Both eyetube housings of a binocular fold about this part, and the light for both eyes runs through its middle. Distances are from the head's front face, along the axis.

- **Head:** bore 26.5 mm, 7 mm deep; three M2.5 threads on an 18 mm radius.
- **Lens:** 24 mm across and 3.8 mm thick, put in from the head's side; its flat front face sits 2.1 mm inside the head.
- **Housings:** aluminium, bore 28 mm, stacked from 4 to 66 mm. A spring washer and a screwed cap (M25 x 0.75, reaching in to 62 mm) hold them from the far end.
- **Prisms:** 18 mm square, with the two back edges bevelled by 2 mm, at 18 to 36 and 42 to 60 mm. They lead out at +52° and -52° and swing 11° either way with their housings.
- **Stops:** each housing has an M3 screw pointing inwards opposite its prism, at 12 and 52 mm.

The worst load is 30 N on an eyepiece, 110 mm ahead of the first prism. Stray light must not reflect inside. Build rate: 4,000 a year.

The housings turn on this part for years, and aluminium on aluminium would gall. I turn it from brass, 27.96 mm across for the 28 mm bores, and paint its bore, the windows' edges, the ledge behind the lens, the spigot's end and the flange's rim black. The running faces, the sides of the spigot and lens seat, and the thread are masked and stay bare: a coat of just 0.02 mm a side would use up the 0.04 mm of play.

A 43 mm flange with three countersunk holes lies on the head, and a spigot behind it centres the part and seats the lens. The 23.5 mm bore leaves a wall of 2.2 mm, and the cap's thread is cut in the far end.

Each prism needs a way out through the wall. Two milled windows, 19 mm long, open the tube about 67° either side of the prism's direction. The prism needs about 50° plus 11° of swing.

That leaves a little over half a ring. Counted as exactly half, its section modulus is about 173 mm³, so 30 x 110 = 3,300 N mm gives about 19 MPa in bending, and the thin wall is enough.

Two 8.4 mm holes take the stop screws. A 3 mm screw moves 2.7 mm either way in them, which at a 14 mm radius is 11°.

CAD program (CadQuery, mm):

```python
"""Hinge axle."""

import cadquery as cq

SIDES = (1, -1)
PLAY = 0.04

FOLD = 52
AXLE_D = 28
PRISM = 18
HOUSING_BACK = 4
HOUSING_FRONT = 66
PRISM_SEAT, STOP_AT = {1: 18, -1: 42}, {1: 12, -1: 52}  # right and left
AXLE_END = HOUSING_FRONT + 1.5
AXLE_WINDOW = 4.5
TUBE_LENS_D = 24
LENS_SEAT = 4
LENS_CELL_D = 26.5
EYE_LENS_Z = -6.1


def axle_blank():
    seat, cell = EYE_LENS_Z + LENS_SEAT, LENS_CELL_D - PLAY
    outline = [
        (23.5, 6), (22, 6), (22, seat), (TUBE_LENS_D, seat), (TUBE_LENS_D, EYE_LENS_Z),
        (cell, EYE_LENS_Z), (cell, 0), (43, 0), (43, HOUSING_BACK - 0.5), (42, HOUSING_BACK),
        (AXLE_D - PLAY, HOUSING_BACK), (AXLE_D - PLAY, AXLE_END), (25, AXLE_END), (25, 62),
        (25.2, 62), (25.2, 60.5), (23.5, 60.5),
    ]
    return (
        cq.Workplane("XZ")
        .polyline([(d / 2, z) for d, z in outline])
        .close()
        .revolve(360, (0, 0, 0), (0, 1, 0))
    )


p = axle_blank()

for s in SIDES:
    window = (
        cq.Workplane("XY", origin=(AXLE_WINDOW, 0, PRISM_SEAT[s] - 0.5))
        .box(20 - AXLE_WINDOW, 40, PRISM + 1, centered=(False, True, False))
        .rotate((0, 0, 0), (0, 0, 1), s * FOLD)
    )
    swing_hole = (
        cq.Workplane("YZ", origin=(0, 0, STOP_AT[s]))
        .circle(8.4 / 2)
        .extrude(-(AXLE_D / 2 + 1))
        .rotate((0, 0, 0), (0, 0, 1), s * FOLD)
    )
    p = p.cut(window).cut(swing_hole)

p = (
    p.copyWorkplane(cq.Workplane("XY", origin=(0, 0, HOUSING_BACK)))
    .polarArray(18, 0, 360, 3)
    .cskHole(2.7, 5.6, 90)
)

result = p
```
